Under each folding arm of a drone stands a leg. Coordinates lie in the plane of the arm: x along it, z from the ground.
- Arm: a 30 mm tube with its axis at z 265.5. A saddle below it takes the leg in a slot 3.4 mm wide, open downwards, with its roof just above z 236. Three M3 screws cross the slot at (56.3, 231), (95.6, 231.3) and (69.2, 209).
- Foot: a resin shoe with a slot for a plate end with corners (-49.5, 21.3), (-56, 11.3), (-36, 11.3) and (-26.5, 21.3).
- Up to 18 N on the foot.
- The leg rides on a folding arm, so it should be light.
- 200 a year.

Slot and shoe both want a flat plate 3 mm thick, and what decides the rest is sideways buckling. Carbon-epoxy plate of at least 45 GPa, drilled and routed, suits that and needs no tooling.

The leg runs obliquely from saddle to shoe, with about 244 mm from the middle of its screws to its tip. It tapers downwards, as the bending in its own plane does. Three windows leave two rails, together about 15 mm wide wherever I cut across them, and a fourth lightens the head. Sideways that gives 15 x 3³ / 12 = 34 mm⁴ and a buckling load near 63 N, over three times what the foot brings.

The windows' corners have a 1.2 mm radius, for the cutter and against cracks. At the top the plate broadens to take three screws in a triangle, through 3.2 mm holes, so the foot's lever along the arm is held over nearly 40 mm.

CAD program (CadQuery, mm):

```python
"""Arm leg, drawn flat: x is the brief's x, y is the brief's z, and the thickness runs along z from 0."""

import cadquery as cq

leg_t = 3
arm_leg_hole = 3.2
foot_h, leg_tip_z = 21.3, 11.3
arm_toe_x = -66.5
leg_tip = [(17, foot_h), (10.5, leg_tip_z), (30.5, leg_tip_z), (40, foot_h)]  # from the toe
arm_leg_top = [(131.7, 182.7), (101, 236), (45, 236), (72.7, 187)]
arm_leg_windows = [
    [(74.8, 200), (80.5, 189.3), (89.3, 189.2), (115.8, 196.3), (105.6, 217)], [(78.9, 178.7), (120, 179), (47.8, 105.5), (44, 131)],
    [(30.8, 115), (34.2, 92.2), (17.9, 74.4), (2.4, 74.6)], [(-9.2, 59.4), (3, 59.6), (-29.8, 25.8), (-33.6, 25.8)]]
saddle_screws = [(56.3, 231), (95.6, 231.3), (69.2, 209)]


def leg(top, toe_x, windows, holes, hole_d):
    plate = (
        cq.Workplane("XY")
        .polyline([*top, *((toe_x + x, z) for x, z in leg_tip)])
        .close()
        .extrude(leg_t)
        .edges("|Z and <Y")
        .fillet(1.5)
    )
    top_z = min(z for _, z in top)
    plate = plate.edges("|Z").filter(lambda e: e.Center().y > top_z - 1).fillet(3)
    for window in windows:
        plate = plate.cut(
            cq.Workplane("XY").polyline(window).close().extrude(leg_t).edges("|Z").fillet(1.2)
        )
    return plate.cut(cq.Workplane("XY").pushPoints(holes).circle(hole_d / 2).extrude(leg_t))


result = leg(arm_leg_top, arm_toe_x, arm_leg_windows, saddle_screws, arm_leg_hole)
```
